Needed, 1,200 a year: the piece on a motor shaft that forces the inner ring of a thin ball bearing, 35 mm bore and 8 mm wide, outward by 0.25 mm at two opposite places and inward by as much between them. The shaft's shoulder is the datum: ahead of it stands an 8.01 mm shaft end, 7.6 mm long, with a 2 × 2 × 6 mm key rising 0.8 mm above the shaft, and the bearing's middle must lie 4.8 mm from the shoulder. A 38 mm washer with an 8 mm spigot 1 mm long, drawn up by a screw in the shaft, closes the front at 8.9 mm; the piece runs in grease at 6,500 rpm and passes 1.3 Nm at most.

An ellipse gives the two high places. Its axes are 35.52 and 34.52 mm: the bearing's 35 mm, plus 0.02 mm of grip, plus or minus twice 0.25 mm.

The cam is solid tempered 42CrMo4, turned from bar. The oval is milled, the keyway broached, and bore and oval are ground, because any offset between them would shift the gear's mesh with every turn. The oval is held central to the bore within 0.003 mm.

At the shoulder end a rim of 38 mm diameter and 0.8 mm thickness stops the bearing. The oval is 8.1 mm long, so the washer shuts the bearing in with 0.1 mm of play and doesn't squeeze it.

At 1.3 Nm the key carries 1,300 / 4 = 325 N, about 100 MPa on its 4 × 0.8 mm flank. Four 6 mm holes on a 23 mm circle take out 8 g of turning steel.

The part in FreeCAD (millimetres):

```python
"""Wave generator cam. z = 0 is the front face, on which the washer lies; the shaft's shoulder is at z = 8.9."""

import math

import FreeCAD as App
import Part
from FreeCAD import Vector

module, cup_teeth, ring_teeth = 0.25, 200, 202
wave = module * (ring_teeth - cup_teeth) / 2
flex_w = 8
stub_d = 8
key_w = 2
keyway_to = 5
flex_bore = 35
cam_rim_d, cam_rim_t, oval_l = 38, 0.8, flex_w + 0.1  # the bearing is shut in between the cam's rim and its washer
cam_l, cam_grip = oval_l + cam_rim_t, 0.02
cam_holes, cam_hole_d = (23, 4, 45), 6
cam_major, cam_minor = (flex_bore + cam_grip) / 2 + wave, (flex_bore + cam_grip) / 2 - wave


def spots(circle, z=0):
    """The places of a hole circle in the plane z."""
    pcd, count, first = circle
    angles = [math.radians(first + 360 * k / count) for k in range(count)]
    return [Vector(pcd / 2 * math.cos(a), pcd / 2 * math.sin(a), z) for a in angles]


def chamfered_hole(d, length, size):
    """The cutter of a through hole from z = 0 up, chamfered at both ends."""
    r = d / 2
    return [
        Part.makeCylinder(r, length),
        Part.makeCone(r + size, r, size),
        Part.makeCone(r, r + size, size, Vector(0, 0, length - size)),
    ]


oval = Part.Ellipse(Vector(0, 0, 0), cam_major, cam_minor).toShape()
cam = Part.Face(Part.Wire([oval])).extrude(Vector(0, 0, oval_l))
cam = cam.makeChamfer(0.3, [e for e in cam.Edges if e.BoundBox.ZMax < 0.1])
cam = cam.fuse(Part.makeCylinder(cam_rim_d / 2, cam_rim_t, Vector(0, 0, oval_l))).removeSplitter()

for cutter in chamfered_hole(stub_d, cam_l, size=0.4):
    cam = cam.cut(cutter)
for spot in spots(cam_holes):
    cam = cam.cut(Part.makeCylinder(cam_hole_d / 2, cam_l, spot))
cam = cam.cut(Part.makeBox(keyway_to, key_w, cam_l, Vector(0, -key_w / 2, 0)))

result = cam.removeSplitter()
Part.show(result)
```
